An air gripper has two sliding fingers that carry the customer's jaws; 2,400 are needed a year, for dry indoor cells. Taking the roller line as datum, rollers 1.5 mm in diameter run in 90° grooves on both sides, between rails 9 mm apart; jaws bolt to the inner or outer face with M3 screws 13 and 21 mm ahead, and a lever fork 2.8 mm thick and 4.8 mm high drives a 2.5 mm cross pin 3.04 mm behind and 0.5 mm inward of the finger's middle, swinging 11.7° each way. The foot has 6.5 mm of room behind the line, 4.1 mm ahead, 8.5 mm outward and 9.5 mm inward, less an M2.5 roller-stop screw with a 1.2 mm head at its inner end; another sits at the outer end, and the finger sees 50 N at the outer jaw screw or 33 N at 35 mm.

The raceways must be hard while the jaw threads stay tough. That suits 16MnCr5, milled from flat bar, case-hardened at the raceways and ground.

The shank is 8 × 8 mm and ends 24 mm ahead of the roller line, 3 mm past the outer jaw screw. At the inner jaw hole, its weakest section, 33 N × 22 mm over 53 mm³ gives 14 MPa, so jaw fixing sets the section, not strength. The M3 threads go right through, so jaws fit on either face.

The foot is 16.4 mm long, to spread the tilting moment over the rollers, and 8 mm wide, which leaves 0.5 mm to each rail. Each groove has a relief for the grinding wheel and deepens towards both ends, where rollers slide in.

A pocket 8.2 × 4 mm and 4.6 mm deep gives the lever fork room to swing. The pin hole crosses it, reamed 0.03 mm over size so that the pin slips in and does not strain the raceways. Each end of the foot is tapped M2.5.

The model, in CadQuery:

```python
"""Finger."""

import math
import cadquery as cq

THREADS = {2.5: (0.45, 2.05, 2.8), 3: (0.5, 2.5, 3.4), 4: (0.7, 3.3, 4.6), 5: (0.8, 4.2, 5.4)}
DRILL_POINT = 140
EDGE = 0.3  # lead-in chamfers
SLIP = 0.03
BODY_L = 47
BODY_W = 44
PIVOT_X = 32.3
PIVOT_Z = 11
OUTER_ARM = 9.7  # lever's pivot to finger pin, which lies clear of the raceway and of the cage that holds the rollers
FINGER_STROKE = 4
FINGER_PIN_D = 2.5
RAIL_H = 4
GUIDE_GAP = 0.5
RAIL_CLAMP = 0.04  # +-0.02: the rails stand so far out of the front of the gripper's body, and a plate screwed on there clamps them
RAIL_SEAT = RAIL_H - RAIL_CLAMP
GUIDE_X = BODY_L - RAIL_SEAT + RAIL_H / 2
ROLLER_D = 1.5
VEE_DEPTH = ROLLER_D / math.sqrt(2) - GUIDE_GAP / 2
RELIEF_W, RELIEF_DEPTH = 0.4, 1  # grinding relief in the root of each vee
VEE_LEAD, VEE_RUN = 0.2, 0.8  # each vee deepens toward both ends, where the rollers are slid in
FINGER_W, FINGER_L, OPEN_GAP = 8, 24, 19
FINGER_Z = (OPEN_GAP + FINGER_W) / 2
JAW_M, JAW_HOLES = 3, (13, 21)  # M3 at 8 mm pitch for the user's jaws
BASE_BACK, BASE_FRONT, BASE_BEVEL = 6, 3.5, 2.5
BASE_OUT = BODY_W / 2 - FINGER_Z
BASE_IN, INNER_BEVEL, ROOT_R = 7.9, 1.5, 1.6
FINGER_PIN_X = PIVOT_X + OUTER_ARM - GUIDE_X
FINGER_PIN_Z = PIVOT_Z + FINGER_STROKE / 2 - FINGER_Z
POCKET_L, POCKET_W, POCKET_DEPTH, POCKET_R, POCKET_FILLET = 8.2, 4, 4.6, 1.6, 0.5  # for the lever's fork
STOPPER_X = 0.2
STOPPER_M = 2.5
STOPPER_DEPTH = 4.7


def point_length(d):
    """Length of a drill's point."""
    return d / 2 / math.tan(math.radians(DRILL_POINT / 2))


def drilled_depth(m, depth):
    """Full-diameter depth of the tap drill under a thread."""
    return round(depth + 1.5 * THREADS[m][0] + 0.2, 1)


def turned(profile):
    """A solid of revolution about Z from points (radius, z)."""
    return cq.Workplane("XZ").polyline(profile).close().revolve(360, (0, 0), (0, 1))


def tapped(m, depth):
    """A blind tapped hole below z = 0, with its countersink and the drill's run-on."""
    _, drill, mouth = THREADS[m]
    floor = drilled_depth(m, depth)
    return turned([(0, 0), (0, -floor - point_length(drill)), (drill / 2, -floor), (drill / 2, -depth),
                   (m / 2, -depth), (m / 2, (m - mouth) / 2), (mouth / 2, 0)])


def vee_section():
    """Points of a 90 degree raceway with its relief, sunk below y = 0."""
    half = [(RELIEF_W / 2, -RELIEF_DEPTH), (RELIEF_W / 2, RELIEF_W / 2 - VEE_DEPTH), (VEE_DEPTH, 0)]
    return half + [(-x, y) for x, y in reversed(half)]


def vee_run_in():
    """The ramps at an end of a raceway that runs along Z, deepest at z = 0."""
    return (
        cq.Workplane("XY", origin=(0, 0, -2 * VEE_RUN))
        .polygon(4, 2 * (VEE_DEPTH - VEE_LEAD))
        .workplane(offset=2 * VEE_RUN)
        .polygon(4, 2 * (VEE_DEPTH + VEE_LEAD))
        .workplane(offset=2 * VEE_RUN)
        .polygon(4, 2 * (VEE_DEPTH - VEE_LEAD))
        .loft(ruled=True)
    )


def finger_section():
    """Corners (x, z, radius) of the finger with its base, anticlockwise."""
    half = FINGER_W / 2
    return [(FINGER_L, -half, EDGE), (FINGER_L, half, EDGE), (BASE_FRONT, half, ROOT_R), (BASE_FRONT, BASE_OUT, EDGE),
            (BASE_BEVEL - BASE_BACK, BASE_OUT, 0), (-BASE_BACK, BASE_OUT - BASE_BEVEL, 0), (-BASE_BACK, INNER_BEVEL - BASE_IN, 0),
            (INNER_BEVEL - BASE_BACK, -BASE_IN, 0), (BASE_FRONT, -BASE_IN, EDGE), (BASE_FRONT, -half, ROOT_R)]


half = FINGER_W / 2
corners = finger_section()
finger = cq.Workplane("XZ").polyline([corner[:2] for corner in corners]).close().extrude(half, both=True)
for x, z, radius in corners:
    if radius:
        finger = finger.edges(cq.selectors.NearestToPointSelector((x, 0, z))).fillet(radius)

# raceways
vee = cq.Workplane("XY", origin=(0, half, 0)).polyline(vee_section()).close().extrude(BODY_W / 2, both=True)
finger = finger.cut(vee).cut(vee.mirror("XZ"))
run_in = vee_run_in()
for side in (-1, 1):
    for end in (BASE_OUT, -BASE_IN):
        finger = finger.cut(run_in.translate((0, side * half, end)))

# pocket for the lever's fork
pocket = (
    cq.Workplane("YZ", origin=(-BASE_BACK, 0, FINGER_PIN_Z))
    .rect(POCKET_W, POCKET_L)
    .extrude(POCKET_DEPTH)
    .edges("|X")
    .fillet(POCKET_R)
    .faces(">X")
    .edges()
    .fillet(POCKET_FILLET)
)
finger = finger.cut(pocket)

# finger pin
finger = (
    finger.copyWorkplane(cq.Workplane("ZX", origin=(FINGER_PIN_X, half, FINGER_PIN_Z)))
    .cskHole(FINGER_PIN_D + SLIP, FINGER_PIN_D + EDGE, 90)
)

# jaw and stopper screws
for way, end in ((1, BASE_OUT), (-1, -BASE_IN)):
    face = cq.Plane((0, 0, way * half), (1, 0, 0), (0, 0, way))
    finger = (
        finger.copyWorkplane(cq.Workplane(face))
        .pushPoints([(x, 0) for x in JAW_HOLES])
        .cskHole(JAW_M, THREADS[JAW_M][2], 90, depth=half)
    )
    seat = cq.Plane((STOPPER_X, 0, end), (1, 0, 0), (0, 0, way))
    finger = finger.cut(cq.Workplane(obj=tapped(STOPPER_M, STOPPER_DEPTH).val().moved(seat.location)))

result = finger
```
